We need the part that is both body and circuit of a 13 g solar car, 5,000 a year. Datum: its top face above the front axle; x forward, y left, z up, in mm.

A 1.4 steel rod runs along y at x 0, z -5.3. Hold it square, without screws, solder or a jig. Free wheels turn on it: their hub faces, 4.4 across, need an inner stop at y ±12.5, and their tyres, 10.8 across, start at y ±12.8.

The motor clip's legs, 1.4 x 0.35, enter at (-41.2, 3.3) and (-41.2, 11.5). Leads of 0.45 enter at (-22, ±1.75), (-26.1, ±4) and (6.8, ±1.3), and three a side, 2 apart, about (-12.4, ±8.3). Motor wires of 0.5 enter at (-33.9, 3.6) and (-36.7, 3.6). Module wires of 1 end at (-22, ±4.7).

A capacitor 4.3 across lies on the centre line ahead of x 10.7. Beginners assemble it by hand.

The circuit needs a board, so the board itself grips the rod. It is FR4, etched, drilled and routed flat, then sprung by hand into an arch of R10 with tabs sloping at 60 degrees. It is drawn sprung.

The rod crosses each tab 32.5 degrees off square. Seen along it, the 1.8 mm hole opens only 1.8 cos 32.5° - 0.3 sin 32.5° = 1.36 mm, so its edges bite on the 1.4 mm rod. Both holes are in one piece, which keeps the rod square. Each tab's rounded tip is the hub's stop, and a relief behind it keeps the flank off the tyre.

The board is 0.3 mm thick, 0.2 of it laminate, which strains by 0.2 / (2 x 9.85) = 1.0%. Thicker laminate could crack at the slots. These are 2 mm wide with round roots and let the nose stay nearly flat. A notch in the nose takes the capacitor. Lead holes are 0.8 mm and clip holes 1.7.

CAD program (CadQuery, mm):

```python
"""Chassis board. As it stands sprung on the axle; off the axle it lies flat. The finished solid has z 0 at the deck's underside, so the brief's datum, the top face, is at z 0.3."""

import math
import cadquery as cq


def sin(degrees):
    return math.sin(math.radians(degrees))


def cos(degrees):
    return math.cos(math.radians(degrees))


LEFT, RIGHT = 1, -1
AXLE_DROP = 5.3
MOTOR_X = -41.2
CLIP_Y = 7.4
CLIP_LEG_PITCH = 8.2
BOARD_T = 0.3  # 0.2 of glass laminate, which the arch strains by 1%, with its copper and mask; a thicker board would crack at the slots
NOSE_X, NOTCH_X, NOTCH_Y, NOTCH_R = 15.4, 10.2, 3.3, 0.8
WING_Y, WING_FRONT, WING_BACK, WING_CORNER, WING_STEP_Y = 15, 9.3, 6.1, 1.1, 12.2
SLOT_X, SLOT_W, NECK_Y = 5.5, 2, 5
TAB_R, TAB_CORNER = 2.7, 1  # the tab's tip is the hub's inner stop
FLANK_Y, HIP_X, SHOULDER_X, SHOULDER_R = 15, -24.4, -6.3, 1.5
RELIEF_X, RELIEF_Y, RELIEF_R = -4.4, 12.6, 2  # keeps the flank, which springs out further than the tab, off the tyre
WAIST_Y, WAIST_FRONT, WAIST_BACK, WAIST_R = 6.5, -34.2, -36.4, 1.5
TAIL_X, TAIL_Y, TAIL_FRONT, TAIL_TIP, TAIL_KNEE_Y = -44, 14.8, -37.7, -39.2, 11.9
BEND_Y, BEND_SWEEP, ARCH_R, TAB_SLOPE = 2, 13, 10, 60
NECK_FROM, NECK_TO = 2.2, 4.3  # along the bend line: the arch runs out into the flat wing
AXLE_HOLE_D = 1.8  # the tab strives to lie flat, so two edges of its hole bite 0.02 on the rod, with 12 N each against 2.3 N of spread
LEAD_HOLE, SPARE_HOLE, CLIP_HOLE = 0.8, 1.0, 1.7
WING_RING = (8.1, 12.9)
FLANK_RING = (-6.9, 12.6)
TIMER_X, TIMER_PITCH = 6.8, 2.6
STORE_X, STORE_PITCH, SOLAR_PITCH = -22, 3.5, 9.4
DIODE_X, DIODE_PITCH = -26.1, 8
MOTOR_HOLES = [(-33.9, 3.6), (-36.7, 3.6)]  # red, blue
SWITCH_HOLES = [(MOTOR_X, -4.2), (-35.9, -4.2), (MOTOR_X, -10)]
TO92_X = -12.4
TO92_HOLE_Y, TO92_HOLE_PITCH = 8.3, 2
NEUTRAL_R = ARCH_R - BOARD_T / 2
CLIP_HOLES = [(MOTOR_X, CLIP_Y + way * CLIP_LEG_PITCH / 2) for way in (-1, 1)]
TO92_ROWS = (-1, 0, 1)
TO92_HOLES = [(TO92_X + k * TO92_HOLE_PITCH, TO92_HOLE_Y) for k in TO92_ROWS]
TIMER_HOLES = [(TIMER_X, side * TIMER_PITCH / 2) for side in (RIGHT, LEFT)]  # plus, minus
STORE_HOLES = [(STORE_X, side * STORE_PITCH / 2) for side in (LEFT, RIGHT)]  # plus, minus
SOLAR_HOLES = [(STORE_X, side * SOLAR_PITCH / 2) for side in (LEFT, RIGHT)]  # plus, minus
DIODE_HOLES = [(DIODE_X, side * DIODE_PITCH / 2) for side in (RIGHT, LEFT)]  # cathode, anode


def bend_line(side):
    """On the deck's top face, with x along the line where a flank starts to curve."""
    return cq.Location((0, side * BEND_Y, 0), (0, 0, -side * BEND_SWEEP))


def arched(x, y):
    """Where a point of the flat board's top face lies in the arch, with z square to the board. Wing and tail stay flat."""
    side = LEFT if y > 0 else RIGHT
    along, across, _ = (bend_line(LEFT).inverse * cq.Location((x, abs(y), 0))).toTuple()[0]
    turn = min(max(math.degrees(across / NEUTRAL_R), 0), TAB_SLOPE) if along < NECK_TO else 0
    straight = across - NEUTRAL_R * math.radians(turn)
    return bend_line(side) * cq.Location((along, 0, -ARCH_R), (-side * turn, 0, 0)) * cq.Location((0, side * straight, ARCH_R))


TAB_MIDDLE = cq.Plane(bend_line(LEFT) * cq.Location((0, 0, -ARCH_R), (-TAB_SLOPE, 0, 0)) * cq.Location((0, 0, NEUTRAL_R)))
AXLE_CROSSING = cq.Vector(0, (TAB_MIDDLE.origin - cq.Vector(0, 0, -AXLE_DROP)).dot(TAB_MIDDLE.zDir) / TAB_MIDDLE.zDir.y, -AXLE_DROP)
AXLE_HOLE = (bend_line(LEFT) * cq.Location((0, NEUTRAL_R * math.radians(TAB_SLOPE), 0)) * cq.Location(TAB_MIDDLE.toLocalCoords(AXLE_CROSSING))).toTuple()[0][:2]


def both_sides(points):
    return [(x, side * y) for side in (LEFT, RIGHT) for x, y in points]


def vertices_at(shape, points):
    return [v for v in shape.Vertices() if any(math.dist((v.X, v.Y), p) < 1e-3 for p in points)]


def board_outline():
    """The left half of the flat board."""
    notch, step, relief, shoulder = (NOTCH_X, NOTCH_Y), (WING_BACK, WING_STEP_Y), (RELIEF_X, RELIEF_Y), (SHOULDER_X, FLANK_Y)
    waist = [(WAIST_FRONT, WAIST_Y), (WAIST_BACK, WAIST_Y), (TAIL_FRONT, WAIST_Y + WAIST_BACK - TAIL_FRONT)]
    slot_front, slot_back = (SLOT_X, NECK_Y + SLOT_W / 2), (SLOT_X - SLOT_W, NECK_Y + SLOT_W / 2)
    corner, tip = (SLOT_X - SLOT_W, AXLE_HOLE[1] + TAB_R), (AXLE_HOLE[0], AXLE_HOLE[1] + TAB_R)
    reach = (RELIEF_X - AXLE_HOLE[0], RELIEF_Y - AXLE_HOLE[1])
    heading = math.atan2(reach[1], reach[0]) - math.acos(TAB_R / math.hypot(*reach))
    heel = (AXLE_HOLE[0] + TAB_R * math.cos(heading), AXLE_HOLE[1] + TAB_R * math.sin(heading))
    wire = (
        cq.Workplane("XY")
        .polyline([(NOTCH_X, 0), notch, (NOSE_X, NOTCH_Y), (WING_FRONT, WING_Y), (WING_BACK + WING_CORNER, WING_Y), (WING_BACK, WING_Y - WING_CORNER),
                   step, (SLOT_X, WING_STEP_Y - WING_BACK + SLOT_X), slot_front])
        .threePointArc((SLOT_X - SLOT_W / 2, NECK_Y), slot_back)
        .lineTo(*corner)
        .lineTo(*tip)
        .tangentArcPoint(heel, relative=False)
        .polyline([relief, shoulder, (HIP_X, FLANK_Y), *waist, (TAIL_FRONT, TAIL_KNEE_Y), (TAIL_TIP, TAIL_Y), (TAIL_X, TAIL_Y), (TAIL_X, 0)],
                  includeCurrent=True)
        .close()
        .val()
    )
    outline = cq.Face.makeFromWires(wire)
    for points, radius in (([notch, step], NOTCH_R), ([corner], TAB_CORNER), ([relief], RELIEF_R), ([shoulder], SHOULDER_R), (waist, WAIST_R)):
        outline = outline.fillet2D(radius, vertices_at(outline, points))
    return outline


def flat_flank(outline):
    """What curves of the flat board's left side: from the bend line outward, between the waist and the slot."""
    back = NECK_TO - (NOSE_X - TAIL_X)
    corners = [(NECK_TO, 0, 0), (NECK_TO, 2 * FLANK_Y, 0), (back, 2 * FLANK_Y, 0), (back, 0, 0)]
    beyond = cq.Face.makeFromWires(cq.Wire.makePolygon([cq.Vector(*p) for p in corners], close=True))
    return max(outline.intersect(beyond.moved(bend_line(LEFT))).Faces(), key=lambda face: face.Area())


def seen_from_above(point):
    """A point of the flat flank, as the arch draws it inward."""
    along = (bend_line(LEFT).inverse * cq.Location(point)).toTuple()[0][0]
    share = min(max((NECK_TO - along) / (NECK_TO - NECK_FROM), 0), 1)
    x, y, _ = arched(point.x, point.y).toTuple()[0]
    return point + (cq.Vector(x, y, 0) - cq.Vector(point.x, point.y, 0)) * (share**2 * (3 - 2 * share))


def flank_skin(flank):
    """The top face of the left flank, trimmed to the outline: the arch and the tab, then the blend through the neck, which starts a little inside the arch."""
    middle = (ARCH_R * sin(TAB_SLOPE / 2), ARCH_R * (cos(TAB_SLOPE / 2) - 1))
    foot = (ARCH_R * sin(TAB_SLOPE), ARCH_R * (cos(TAB_SLOPE) - 1))
    toe = (foot[0] + 2 * TAB_R * cos(TAB_SLOPE), foot[1] - 2 * TAB_R * sin(TAB_SLOPE))
    arch = (
        cq.Workplane("YZ", origin=(NECK_FROM, 0, 0))
        .threePointArc(middle, foot)
        .lineTo(*toe)
        .lineTo(0, toe[1])
        .close()
        .extrude(TAIL_X)
    )
    neck = cq.Face.makeSplineApprox(
        [[cq.Vector(NECK_FROM + (NECK_TO - NECK_FROM) * u, ARCH_R * sin(TAB_SLOPE * v), ARCH_R * (cos(TAB_SLOPE * v) - 1) * (1 - u**2 * (3 - 2 * u)))
          for v in [k / 30 for k in range(31)]] for u in [k / 30 for k in range(-3, 31)]],
        tol=1e-5, minDeg=3, maxDeg=8,
    )
    edges = [cq.Edge.makeSpline([seen_from_above(edge.positionAt(k / 8)) for k in range(9)]) for edge in flank.Edges()]
    plan = cq.Face.makeFromWires(cq.Wire.combine(edges, 1e-5)[0])
    room = cq.Solid.extrudeLinear(plan.moved(cq.Location((0, 0, -2 * ARCH_R))), cq.Vector(0, 0, 4 * ARCH_R))
    faces = [*arch.faces("%CYLINDER or >Y").vals(), neck]
    return [face for whole in faces for face in whole.moved(bend_line(LEFT)).intersect(room).Faces()]


top, outline = cq.Location((0, 0, BOARD_T)), board_outline()
flank = flat_flank(outline)
drills = {
    LEAD_HOLE: [*TIMER_HOLES, *STORE_HOLES, *DIODE_HOLES, *MOTOR_HOLES, *both_sides(TO92_HOLES)],
    SPARE_HOLE: [*SOLAR_HOLES, *SWITCH_HOLES, *both_sides([WING_RING, FLANK_RING])],
    CLIP_HOLE: CLIP_HOLES,
    AXLE_HOLE_D: both_sides([AXLE_HOLE]),
}

deck = max(outline.cut(flank).Faces(), key=lambda face: face.Area())
board = cq.Workplane(obj=cq.Solid.extrudeLinear(deck, cq.Vector(0, 0, BOARD_T)))

# the skin is the top face, so the board's thickness lies below it
*arch, neck = [face.thicken(-math.copysign(BOARD_T, face.normalAt().z)).moved(top) for face in flank_skin(flank)]

# the neck ends square where the arch begins
behind = cq.Solid.makeBox(2 * FLANK_Y, 2 * FLANK_Y, 4 * ARCH_R, cq.Vector(NECK_FROM - 2 * FLANK_Y, -FLANK_Y, -2 * ARCH_R))
neck = neck.cut(behind.moved(bend_line(LEFT)))
board = board.union(cq.Workplane("XY").newObject([*arch, neck]), tol=1e-4).mirror("XZ", union=True)

for d, holes in drills.items():
    board = board.cut(cq.Workplane("XY").pushPoints([top * arched(*at) for at in holes]).cylinder(4 * BOARD_T, d / 2))

result = board
```
